- Deck and both sides of a floor-standing fruit peeler's base; everything else stands on it or hangs from it.
- Datum: x forward from the machine's rear, y left from its centreline, z up from the deck's top.
- End sheets close it at x = 2 and x = 568.
- Two bars, 441 long, fit between the sides at z = −271 to −265.
- A column 390 wide stands on the deck from x = 0 to 260.
- Through the deck: a 58 mm boss at (445, 0); a 17 mm shaft at (95, −130) with an M10 bolt 45 to each side in y; a 12 mm spigot at (190, −130); grommets for 25 mm holes at (232, 140) and (130, 90).
- Through the left side: an M16 cord gland at x = 400, z = −135.
- Load: 280 N down on the boss. Juice and daily washing.
- 200 a year.

Juice and washing call for 304 stainless. Folding deck and sides from one 2 mm sheet leaves no seam along the deck's long edges for juice to enter.

The bars set the inside width at 441, so the shell is 445 wide. Each long edge has a bevel, 25 across and 30 down. That still leaves about 391 mm of flat deck between the bends, enough for the 390 column. The sides end at z = −275, 4 mm past the bars.

It is laser cut, then folded with four bends at 2 mm inside radius. All holes are cut in the flat blank, so boss, shaft and spigot keep their spacing. The boss gets 0.15 mm all round and the spigot 0.1 mm, close enough to place them for welding. The shaft gets 2 mm all round, since it must never touch. The M10 bolts have 11 mm holes and the gland 16.5 mm.

CAD program (FreeCAD, mm):

```python
"""Base shell."""

import FreeCAD as App
import Part
from FreeCAD import Vector

sheet = 2
base_l, base_w, base_z, deck_z = 570, 445, 90, 365
bevel_w, bevel_h = 25, 30
gland_x, gland_z, gland_hole, grommet_hole = 400, 230, 16.5, 25
deck_grommets = ((232, 140), (130, 90))
spindle_x = 445
feed_y = -130
boss_d = 58
flange_pitch = 90
screw_x, rod_x = 95, 190
pad_bore = 19
socket_spigot = 12
CLEAR = {4: 4.5, 5: 5.5, 6: 6.6, 8: 9, 10: 11, 12: 13.5}


def mirrored(half):
    """A symmetric outline from its half at negative x."""
    return half + [(-x, y) for x, y in reversed(half)]


def base_section(foot_z):
    """Outer outline of the shell, down to foot_z."""
    outline = mirrored([(-base_w / 2, foot_z), (-base_w / 2, -bevel_h), (bevel_w - base_w / 2, 0)])
    points = [Vector(sheet, y, z) for y, z in outline]
    return Part.Face(Part.makePolygon(points + points[:1]))


def rounded_prism(section, radius):
    """The section extruded along the base, with its bevel edges rounded."""
    prism = section.extrude(Vector(length, 0, 0))
    edges = [
        e for e in prism.Edges
        if e.BoundBox.XLength > length / 2 and e.CenterOfMass.z > -2 * bevel_h
    ]
    return prism.makeFillet(radius, edges)


flange_ys = (-flange_pitch / 2, flange_pitch / 2)
length = base_l - 2 * sheet

# The cavity starts below the feet, so that the shell is open underneath
cavity = rounded_prism(base_section(base_z - deck_z - 2 * sheet).makeOffset2D(-sheet), sheet)

part = rounded_prism(base_section(base_z - deck_z), 2 * sheet).cut(cavity)

# Holes in the deck
deck_holes = [(spindle_x, 0, boss_d + 0.3), (screw_x, feed_y, pad_bore + 2)]
deck_holes += [(screw_x, feed_y + y, CLEAR[10]) for y in flange_ys]
deck_holes += [(rod_x, feed_y, socket_spigot + 0.2)]
deck_holes += [(x, y, grommet_hole) for x, y in deck_grommets]
holes = [Part.makeCylinder(d / 2, 3 * sheet, Vector(x, y, -2 * sheet)) for x, y, d in deck_holes]

# Gland hole in the side wall
holes.append(
    Part.makeCylinder(
        gland_hole / 2,
        3 * sheet,
        Vector(gland_x, base_w / 2 - 2 * sheet, gland_z - deck_z),
        Vector(0, 1, 0),
    )
)

result = part.cut(holes)
Part.show(result)
```
